Driven side of the fork at a robot's hip joint:
- It takes the torque from a servo horn and passes it to two pillars. Stall torque is 3.4 N m, in both directions.
- Datum: the joint's axis, with heights measured from the fork's middle.
- The horn's 8.5 mm hub passes through the plate. Its arm lies at height 23 mm, and an M3 screw through the arm enters the plate 17 mm from the axis.
- The pillars have shoulders at height 20 mm and 3.98 mm spigots, 2.2 mm long, at (21, ±6.5). Each has an M2.5 thread for a screw with a 5 mm head.
- This plate and its spigots must keep the joint in line.
- Dry, sandy air indoors; 36 a year.

At stall the horn's screw pushes with 3400/17 = 200 N, and the two spigots, 13 mm apart, resist with 3400/13 = 262 N each. A 4 mm spigot bears on 1.9 mm of the plate behind its chamfer, so that is 262/(4 × 1.9) = 34 MPa, light for 6061-T6. The 3 mm thickness also fills the space from pillar shoulder to horn.

The outline is laser-cut, 41 × 29 mm, with its two nose corners cut off by 6 mm. The functional holes are then finished in one drilling jig, because their mutual position aligns the joint: an 8.6 mm seat for the hub, an M3 thread for the arm's screw, and two 4 mm spigot seats.

The spigots carry the torque, so the M2.5 screws only clamp. There is 3 mm of metal behind the spigot seats. A small countersink leads the hub in. The plate is tumbled and anodised black.

The model, in build123d:

```python
"""Horn plate. The joint's axis is z; z = 0 is the face on the pillars' shoulders, at height 20 mm from the fork's middle, and the horn's arm lies on z = 3."""

from functools import cache
from build123d import *

M3 = 3
LEAD_IN = 0.4
HORN_ARM = 17
HORN_SEAT_D = 8.6
HIP_PLATE = 3
PLATE_WIDTH, PLATE_NOSE, PLATE_TAIL, PLATE_CHAMFER = 29, 15, 26, 6
PILLARS = [(21, -6.5), (21, 6.5)]
PILLAR_SEAT = 4


def hip_plate_sketch():
    with BuildSketch() as plate:
        with Locations(((PLATE_TAIL - PLATE_NOSE) / 2, 0)):
            Rectangle(PLATE_TAIL + PLATE_NOSE, PLATE_WIDTH)
        chamfer(plate.vertices().group_by(Axis.X)[0], PLATE_CHAMFER)
        fillet(plate.vertices(), 3)
        with Locations(*PILLARS):
            Circle(PILLAR_SEAT / 2, mode=Mode.SUBTRACT)
    return plate.sketch


@cache
def make_horn_plate():
    with BuildPart() as plate:
        extrude(hip_plate_sketch(), HIP_PLATE)
        with Locations((0, 0, HIP_PLATE)):
            CounterSinkHole(HORN_SEAT_D / 2, HORN_SEAT_D / 2 + LEAD_IN, None, 90)
        with Locations((HORN_ARM, 0)):
            Hole(M3 / 2)
    return plate.part


result = make_horn_plate()
```
